- Turns a motor's rotation into the travel of a microwave drawer.
- Datum: the flat underside of the drawer's 2 mm steel support, depth measured down from it; y is measured back from the oven's front plate with the drawer shut.
- Pinion: module 1.5, 17 teeth, 20 degrees, 8 mm wide. Its axis stays at y = 30, 24.25 mm below the datum.
- The drawer runs 380 mm forward.
- A clutch limits the tooth force to 63 N.
- The support has a round hole at y = 216, and holes slotted lengthwise at y = 13 and 419, for 2.9 x 9.5 mm tapping screws.
- It passes an opening in the front plate that is 16 mm wide and reaches 14.5 mm below the datum.
- It should run quietly without grease, also when warm.
- 20,000 a year.

Dry, quiet running against a steel pinion points to acetal, and moulding gives all the teeth at once.

With the drawer shut, the pinion meets the rack at y = 30; fully out, at y = 410. I give it 88 teeth, 414.7 mm from y = 8.8 to 423.5, so whole teeth remain beyond both ends of the travel. The pitch line lies 11.5 mm from the back, and 0.25 mm of backlash allows for heat and setting.

If one tooth takes all 63 N at its tip, 3.4 mm above a root 3.5 mm thick, the stress over the pinion's 8 mm is about 13 MPa, which acetal carries easily.

The body is 11 mm wide and 13 deep, so it clears the front plate's opening. Two long pockets core it out between the screws and leave 2.2 mm under the teeth, which avoids thick lumps that would sink and warp. The middle screw fixes it; the ends can grow.

The model, in CadQuery:

```python
"""Rack, drawn upside down: its back lies on the support's underside at z = 0, and z is the depth below that."""

import math
import cadquery as cq

MODULE = 1.5
RACK_TEETH = 88
RACK_H = 11.5
BACKLASH = 0.25
PITCH = math.pi * MODULE
MOTOR_Y = 30
RACK_Y = MOTOR_Y - 4 * PITCH
RACK_SCREWS = [(0, y) for y in (13, 216, 419)]

root, tip, slope = RACK_H - 1.25 * MODULE, RACK_H + MODULE, math.tan(math.radians(20))
start, end, half = RACK_Y - PITCH / 2, RACK_Y + (RACK_TEETH - 0.5) * PITCH, (PITCH / 2 - BACKLASH) / 2

teeth = [
    (RACK_Y + i * PITCH + s * (half + (RACK_H - z) * slope), z)
    for i in range(RACK_TEETH)
    for s, z in ((-1, root), (-1, tip), (1, tip), (1, root))
]
rack = (
    cq.Workplane("YZ")
    .polyline([(start, 0), (start, root), *teeth, (end, root), (end, 0)])
    .close()
    .extrude(6, both=True)
)
envelope = cq.Workplane("XY").center(0, (start + end) / 2).rect(11, end - start).extrude(tip, taper=1)
rack = rack.intersect(envelope)

# cored out between the screws
for (_, a), (_, b) in zip(RACK_SCREWS, RACK_SCREWS[1:]):
    core = cq.Workplane("XY").center(0, (a + b) / 2).slot2D(b - a - 7, 7, 90).extrude(root - 2.2, taper=1)
    rack = rack.cut(core)

holes = cq.Workplane("XY").pushPoints(RACK_SCREWS).circle(2.3 / 2).extrude(8)
rack = rack.cut(holes)

result = rack
```
